A hand-sized robot controller is open at its front end, where the sockets stand, and needs a cover. Datum: the middle of the board's top face, at the case's end. The case end is 71 mm wide and reaches from 4.4 mm below to 15.3 mm above. Three lead sockets, 12.2 mm wide and 13 mm high, stand on the board at X = 24.3, 9 and -6.3, with their mouths 7.6 mm out. A USB socket, 12 x 10.8 mm, stands at X = -23, its mouth 6.9 mm out. The board is 1.6 mm thick and sticks out 5.3 mm. Under it, 1.3 mm above the body's floor is free, with two 1.6 mm pegs at X = 16.65 and -13.7, 1.8 mm inside the end. The sockets' own pins and pegs reach 1 mm down into that gap, the nearest 2.45 mm to the side of those two pegs' centres. The sockets take the plugs' push; the cover only meets fingers and knocks. Yearly, 100,000.

Screws would need bosses where the sockets already fill the width, so the board itself locks the cover. Two tabs, 4 mm wide and 1.1 mm thick, reach back into the gap under the board. Each has a 1.7 mm hole that drops over a peg, and with the board above them they can't lift off.

The cover is a shallow ABS box, 70.6 mm wide and 7.6 mm deep, with 1.4 mm sides and a 2 mm face. That leaves 0.3 mm in front of the board's edge. The four windows have 0.15 mm of play round their sockets, and 2.8 mm of face remains between neighbouring lead sockets.

The USB socket stands out 0.7 mm less, so the face steps back by that much there and all the mouths end flush. The outer edge is rounded to 1.4 mm. The windows open in the direction of draw, and the mould needs only one slide.

The model, in CadQuery:

```python
"""Front cap. Y points up, and Z out of the case from its end. The board's top face lies at Y = -12.6."""

import cadquery as cq

DRAFT = 0.6
JACK_W = 12.2
JACK_H = 13
USB_W = 12
USB_H = 10.8
CASE_END = 47.7
TUB_LOW, TUB_R, TUB_WALL = -17, 6, 1.5
CAP_L, CAP_HALF, CAP_TOP, CAP_FACE, USB_STEP = 7.6, 35.3, 2.6, 2, -15
MOTOR_PORTS = (24.3, 9, -6.3)
USB_X = -23
FRONT_TABS = (16.65, -13.7)
TAB_W = 4
TAB_PEG_Y = 45.9
PORT_PLAY = 0.15
MAIN_Z = -14.2
MAIN_T = 1.6


def drafted(x0, x1, y0, y1, base, top, r=0):
    """A rectangle extruded along Z, full size at base and narrowing toward top."""
    sketch = cq.Sketch().rect(x1 - x0, y1 - y0)
    if r:
        sketch = sketch.vertices().fillet(r).reset()
    plane = cq.Plane(
        origin=((x0 + x1) / 2, (y0 + y1) / 2, base),
        xDir=(1, 0, 0),
        normal=(0, 0, 1 if top > base else -1),
    )
    return cq.Workplane(plane).placeSketch(sketch).extrude(abs(top - base), taper=DRAFT)


def cap_body(length, inset=0):
    return drafted(
        inset - CAP_HALF, CAP_HALF - inset, TUB_LOW + inset, CAP_TOP - inset, 0, length, TUB_R - inset
    )


def port_window(x, width, height):
    low = MAIN_Z + MAIN_T - PORT_PLAY
    return cq.Workplane("XY", origin=(x, low, 0)).box(
        width + 2 * PORT_PLAY, height + 2 * PORT_PLAY, CAP_L + 1, centered=(True, False, False)
    )


floor = TUB_LOW + TUB_WALL

cap = cap_body(CAP_L).faces(">Z").edges().fillet(1.4)
cap = cap.cut(cap_body(CAP_L - CAP_FACE, 1.4))

for x in MOTOR_PORTS:
    cap = cap.cut(port_window(x, JACK_W, JACK_H))
cap = cap.cut(port_window(USB_X, USB_W, USB_H))

usb_step = (
    cq.Workplane("XZ", origin=(0, -20, 0))
    .polyline(
        [
            (-40, CAP_L - 0.7),
            (USB_STEP - 1, CAP_L - 0.7),
            (USB_STEP + 0.5, CAP_L + 0.1),
            (-40, CAP_L + 0.1),
        ]
    )
    .close()
    .extrude(-25)
)
cap = cap.cut(usb_step)

for x in FRONT_TABS:
    root = drafted(
        x - TAB_W / 2 - 0.15, x + TAB_W / 2 + 0.15, floor - 0.7, MAIN_Z - 0.05, CAP_L - 1, 0
    )
    tab = drafted(
        x - TAB_W / 2, x + TAB_W / 2, floor + 0.02, MAIN_Z - 0.15, 0, TAB_PEG_Y - CASE_END - 2
    )
    peg_hole = (
        cq.Workplane("XZ", origin=(x, floor - 1, TAB_PEG_Y - CASE_END))
        .circle(1.7 / 2)
        .extrude(-(MAIN_Z - floor + 1))
    )
    cap = cap.union(root).union(tab).cut(peg_hole)

result = cap
```
